This arm carries one motor, a folding leg and a light on a 250 g folding quadcopter. Distances run outward from its hinge axis; heights run from its underside.

- Hinge: 4.4 mm post, between faces at heights 2.5 and 10.9 mm; swing 109°.
- A detent ring under the hub keys in with two dogs, 1.6 mm wide and 0.8 high.
- Motor axis: 76 mm out, 6 forward. Two M1.6 screws 11 mm apart; a 2.8 mm shaft clip pokes 0.7 mm below the motor's foot. Torque 13 mN·m.
- Leg: 2.4 mm trunnions, 6 mm long, 3.5 mm beyond the motor axis at height 2.3. The leg points 8° forward of the arm's line, and the two motor screws lie square across the leg's line.
- Light cover: 24 x 4.8 mm, in the front face from 30 mm out.
- Three 0.8 mm motor leads, two 0.6 mm light leads and an aerial pass inside and leave at the hinge.
- Landing: 7.4 N upward, 85 mm out.
- 60,000 a year.

Leads, light and leg all have to go in from somewhere, so the arm is a channel open below, which also lets a mould core out. PC/ABS is chosen for toughness in landings.

The beam is 9.4 mm wide and 13 high with 1.2 mm walls. Near the hinge it necks to 8.2 mm to pass between the plates. There a central web, 3.4 mm wide at the hub, carries the moment inward. With a section modulus of about 52 mm³, the landing gives 7.4 × 72 / 52 = 10 MPa.

The hub's bore clears the post by about 0.1 mm all round, and notches in its lower end take the ring's dogs. A 6.4 mm gap at the back of the root lets the leads out.

The motor sits on a 1.1 mm floor, sunk 2 mm into a round pod, with a hole for the shaft clip and a slot for the leads. Two ribs below hold the leg's trunnions from above. Bosses 24 and 60 mm out take a cover.

The model, in FreeCAD:

```python
"""Front arm left, as seen from the front of the craft. x runs from the hinge outward, y forward."""

import math
import FreeCAD as App
import Part
from FreeCAD import Vector

WALL = 1.1
THIN = 1.0
ARM_WALL = 1.2
DRAFT, STEEP = 1.0, 0.7  # degrees: on most walls, and on deep ribs, bosses and pins
PLAY = 0.1
SMALL_PILOT, SMALL_BOSS = 1.1, 3.2
MOTOR_CLEAR = 1.8
LENGTH, BEAM, POD, TURN = 76, -1.9, -6, -8
LOW, HIGH = 2.7, 10.9
RISE, STEP, SCREWS = (15, 19.5), (13, 15.5), (24, 60)
ARM_WIDE, ARM_HIGH, ARM_BEVEL, RISE_SKEW = 9.4, 13, 1.7, -10
ROOT_R, POD_R, POD_HIGH, SCOOP_R = 6.6, 10.2, 8, 12.6
POST_D = 4.4
HUB_D = 6.6
WIRE_GAP = 6.4
WEB, SPOKES, COVER_FROM = 3.4, (58, 108), 10
DOG_WIDE = 1.6
DOG_HIGH = 0.8
TOOTH_AT = 55
TOOTH_LIFT = 0.3
MOTOR_SEAT, MOTOR_HOLES, WIRE_SLOT_X, CUP_HIGH = 6, 5.5, -7.6, 2.3
BLUE_FROM = 30
BLUE_LONG = 24
BLUE_HIGH = 4.8
LUG_OUT, LEG_WIDE, LUG_HIGH = 12, 8.8, 6.8
KNEE = (3.5, 2.3)
TONGUE = 3
TRUNNION_D = 2.4
TRUNNION_LONG = 6


def narrowing(start, end, draft):
    return abs(end - start) * math.tan(math.radians(draft))


def drawn_in(corners, inset):
    """The counterclockwise corners (x, y), with each side moved inward by inset."""
    points = [Vector(x, y, 0) for x, y in corners]
    moved = []
    for i, point in enumerate(points):
        before = (point - points[i - 1]).normalize()
        after = (points[(i + 1) % len(points)] - point).normalize()
        n1, n2 = Vector(-before.y, before.x, 0), Vector(-after.y, after.x, 0)
        p = point + (n1 + n2) * (inset / (1 + n1.dot(n2)))
        moved.append((p.x, p.y))
    return moved


def polygon(corners, level, along="z"):
    if along == "x":
        points = [Vector(level, u, v) for u, v in corners]
    elif along == "y":
        points = [Vector(u, level, v) for u, v in corners]
    else:
        points = [Vector(u, v, level) for u, v in corners]
    return Part.makePolygon(points + points[:1])


def prism(corners, start, end, draft=DRAFT, along="z"):
    """The outline at start, extruded to end and narrowing by its draft. Along x the corners are (y, z), along y they are (x, z)."""
    near = polygon(corners, start, along)
    if draft:
        far = polygon(drawn_in(corners, narrowing(start, end, draft)), end, along)
        return Part.makeLoft([near, far], True, True)
    way = {"x": Vector(1, 0, 0), "y": Vector(0, 1, 0), "z": Vector(0, 0, 1)}[along]
    return Part.Face(near).extrude(way * (end - start))


def disc(d, start, end, draft=DRAFT, at=(0, 0)):
    base, way = Vector(at[0], at[1], start), Vector(0, 0, 1 if end > start else -1)
    if not draft:
        return Part.makeCylinder(d / 2, abs(end - start), base, way)
    return Part.makeCone(d / 2, d / 2 - narrowing(start, end, draft), abs(end - start), base, way)


def span(x0, x1, y0, y1):
    return [(x0, y0), (x1, y0), (x1, y1), (x0, y1)]


def rounded(x0, x1, y0, y1, r, z):
    """A rectangle with round corners, as a wire at height z."""
    arcs = []
    for x, y, start in ((x1 - r, y1 - r, 0), (x0 + r, y1 - r, 90), (x0 + r, y0 + r, 180), (x1 - r, y0 + r, 270)):
        arcs.append([Vector(*polar(r, start + a, (x, y)), z) for a in (0, 45, 90)])
    edges = []
    for i, arc in enumerate(arcs):
        edges.append(Part.Arc(*arc).toShape())
        edges.append(Part.LineSegment(arc[2], arcs[(i + 1) % 4][0]).toShape())
    return Part.Wire(edges)


def polar(r, angle, about=(0, 0)):
    return (about[0] + r * math.cos(math.radians(angle)), about[1] + r * math.sin(math.radians(angle)))


def placed(shape, x, y, angle):
    frame = App.Placement(Vector(x, y, 0), App.Rotation(Vector(0, 0, 1), angle))
    return shape.transformed(frame.toMatrix())


def on_pod(shape):
    return placed(shape, LENGTH, POD, TURN)


def arm_plan(inset, draw, z):
    """The arm's outline at height z, where its draft has drawn it in by draw."""
    root = ROOT_R - inset * THIN / ARM_WALL - draw
    pod = POD_R - inset - draw
    blend = 4 + inset + draw
    front = BEAM + ARM_WIDE / 2 - inset - draw
    back = BEAM - ARM_WIDE / 2 + inset + draw

    def corner(y, way):
        """The blend from the root's circle to the side at y, as three points"""
        cy = y + way * blend
        cx = math.sqrt((root + blend) ** 2 - cy ** 2)
        to_root = Vector(-cx, -cy, 0).normalize()
        to_side = Vector(0, -way, 0)
        middle = (to_root + to_side).normalize()
        return [Vector(cx, cy, z) + d * blend for d in (to_root, middle, to_side)]

    a = corner(front, 1)
    # Without an inset the back runs tangent into the root
    b = corner(back, -1) if inset else [Vector(0, back, z)] * 3
    c, d = [Vector(LENGTH - math.sqrt(pod ** 2 - (y - POD) ** 2), y, z) for y in (back, front)]
    curves = [Part.Arc(a[0], Vector(-root, 0, z), b[0])]
    if inset:
        curves.append(Part.Arc(*b))
    curves += [
        Part.LineSegment(b[2], c),
        Part.Arc(c, Vector(LENGTH + pod, POD, z), d),
        Part.LineSegment(d, a[2]),
        Part.Arc(a[2], a[1], a[0]),
    ]
    return Part.Wire([curve.toShape() for curve in curves])


def underside(lift=0.0):
    """All that lies under the arm, which steps up to its neck."""
    shift = lift * 0.5
    return prism([(-12, -5), (100, -5), (100, lift), (STEP[1] + shift, lift), (STEP[0] + shift, LOW + lift), (-12, LOW + lift)], -40, 40, 0, "y")


def arm_form(inset=0.0):
    """The outer form of a right arm, or with an inset the channel in it."""
    half, seat = ARM_WIDE / 2, MOTOR_SEAT - WALL * inset / ARM_WALL if inset else POD_HIGH
    high = ARM_HIGH - inset
    form = Part.makeLoft([arm_plan(inset, 0, 0), arm_plan(inset, narrowing(0, high, DRAFT), high)], True, True)
    rise = RISE[1] - RISE[0] + inset
    neck = prism([(-30, HIGH - inset), (inset, HIGH - inset), (rise, ARM_HIGH), (rise, 15), (-30, 15)], -25, 25, 0, "y")
    form = form.cut(placed(neck, RISE[0], BEAM, RISE_SKEW))
    for side in (1, -1):
        top = ARM_HIGH - ARM_BEVEL - inset * math.sqrt(2)
        form = form.cut(prism([(BEAM + side * half, top), (BEAM + side * half, 16), (BEAM + side * (half - 16 + top), 16)], RISE[0] - 3, LENGTH, 0, "x"))
    rim = POD_R + 0.1 + inset * 1.1
    points = [(0, seat), (rim - 0.05 * inset, seat)]
    if inset:
        points.append((rim, POD_HIGH - 0.3))
    points += [(SCOOP_R + inset * 1.3, ARM_HIGH + 0.1), (0, ARM_HIGH + 0.1)]
    scoop = Part.Face(polygon(points, 0, "y")).revolve(Vector(0, 0, 0), Vector(0, 0, 1), 360)
    return form.cut(scoop.translated(Vector(LENGTH, POD, 0)))


def wire_gap():
    """The notch in the root through which the leads leave"""
    return prism(span(-ROOT_R - 1, -HUB_D / 2 - 0.5, -WIRE_GAP / 2, WIRE_GAP / 2), 0, HIGH - ARM_WALL - 0.1)


def blue_window():
    return prism(span(BLUE_FROM - PLAY, BLUE_FROM + BLUE_LONG + PLAY, BEAM - ARM_WIDE / 2 - 1, BEAM - 2), 0, BLUE_HIGH + 0.05, STEEP)


def cradles():
    """Two ribs that hold the leg's trunnions between arm and cover"""
    ribs = []
    for side in (1, -1):
        y = side * (TONGUE / 2 + 0.8)
        rib = prism(span(KNEE[0] - 2.3, KNEE[0] + 2.3, y - 0.65, y + 0.65), MOTOR_SEAT - WALL + 0.3, KNEE[1] + 0.05)
        ribs.append(on_pod(rib))
    return ribs


def knee_bore():
    long = TRUNNION_LONG + 0.6
    return on_pod(Part.makeCylinder(TRUNNION_D / 2 + PLAY, long, Vector(KNEE[0], -long / 2, KNEE[1]), Vector(0, 1, 0)))


def neck_webs():
    """They carry the arm's moment into the hub: one along the neck, and two to the wall on the side where no leads run"""
    top, foot = HIGH - 0.5, LOW + 0.3
    half = [(HUB_D / 2 - 1.8, WEB / 2), (COVER_FROM - 1, WEB / 2), (SCREWS[0], WALL * 0.6)]
    corners = [(x, BEAM - y) for x, y in half] + [(x, BEAM + y) for x, y in reversed(half)]
    webs = prism(corners, ARM_HIGH - 0.5, foot, STEEP)
    for angle in SPOKES:
        spoke = prism(span(HUB_D / 2 - 0.6, ROOT_R + 0.5, -0.9, 0.9), top, foot + TOOTH_LIFT, STEEP)
        webs = webs.fuse(placed(spoke, 0, 0, -angle))
    webs = webs.common(arm_form(ARM_WALL / 2))
    return webs.cut(underside(THIN + PLAY).common(prism(span(COVER_FROM - 0.2, 40, -10, 10), -1, 10, 0)))


spots = [(x, BEAM) for x in SCREWS]
part = arm_form()

lug_top = LUG_HIGH + 1
slim = narrowing(0, lug_top, STEEP)
lug = Part.makeLoft([
    rounded(POD_R - 2, LUG_OUT, -LEG_WIDE / 2, LEG_WIDE / 2, 1.2, 0),
    rounded(POD_R - 2 + slim, LUG_OUT - slim, -LEG_WIDE / 2 + slim, LEG_WIDE / 2 - slim, 1.2 - slim, lug_top),
], True, True)
lug = lug.cut(prism([(POD_R - 2, LUG_HIGH + 0.9), (LUG_OUT + 1, LUG_HIGH - 1), (LUG_OUT + 1, 10), (POD_R - 2, 10)], -6, 6, 0, "y"))
part = part.fuse(on_pod(lug))

part = part.cut(arm_form(ARM_WALL))
part = part.cut(disc(2 * (POD_R - WALL - 0.05), POD_HIGH + 0.1, MOTOR_SEAT, at=(LENGTH, POD)))

# Bosses for the cover, and the hub on the hinge post, notched for the detent ring's dogs
for spot in spots:
    part = part.fuse(disc(SMALL_BOSS + 0.1, ARM_HIGH - 0.5, CUP_HIGH, STEEP, spot))
part = part.cut(underside())
part = part.fuse(disc(HUB_D + 0.1, HIGH - 0.5, LOW, STEEP))
part = part.fuse(neck_webs())
dogs = prism(span(-(DOG_WIDE + PLAY) / 2, (DOG_WIDE + PLAY) / 2, -(HUB_D + 0.4) / 2, (HUB_D + 0.4) / 2), LOW - 1, LOW + DOG_HIGH, 0)
part = part.cut(placed(dogs, 0, 0, TOOTH_AT))
part = part.cut(disc(POST_D + 0.25, HIGH + 0.1, LOW - 2, STEEP))
for spot in spots:
    part = part.cut(disc(SMALL_PILOT, CUP_HIGH, CUP_HIGH + 5.6, 0, spot))
part = part.cut(wire_gap())

# The motor's seat: screw holes, room for the shaft's clip, a slot for the leads
bottom, top = MOTOR_SEAT - WALL - 0.2, MOTOR_SEAT + 0.2
for angle in (90, -90):
    part = part.cut(disc(MOTOR_CLEAR, bottom, top, 0, polar(MOTOR_HOLES, TURN + angle, (LENGTH, POD))))
part = part.cut(disc(3.6, bottom, top, 0, (LENGTH, POD)))
slot = Part.Face(rounded(WIRE_SLOT_X - 1, WIRE_SLOT_X + 1, -2.2, 2.2, 0.9, bottom)).extrude(Vector(0, 0, top - bottom))
part = part.cut(on_pod(slot))

part = part.cut(blue_window())
for rib in cradles():
    part = part.fuse(rib)
part = part.cut(knee_bore())

result = part.removeSplitter().mirror(Vector(0, 0, 0), Vector(0, 1, 0))
Part.show(result)
```
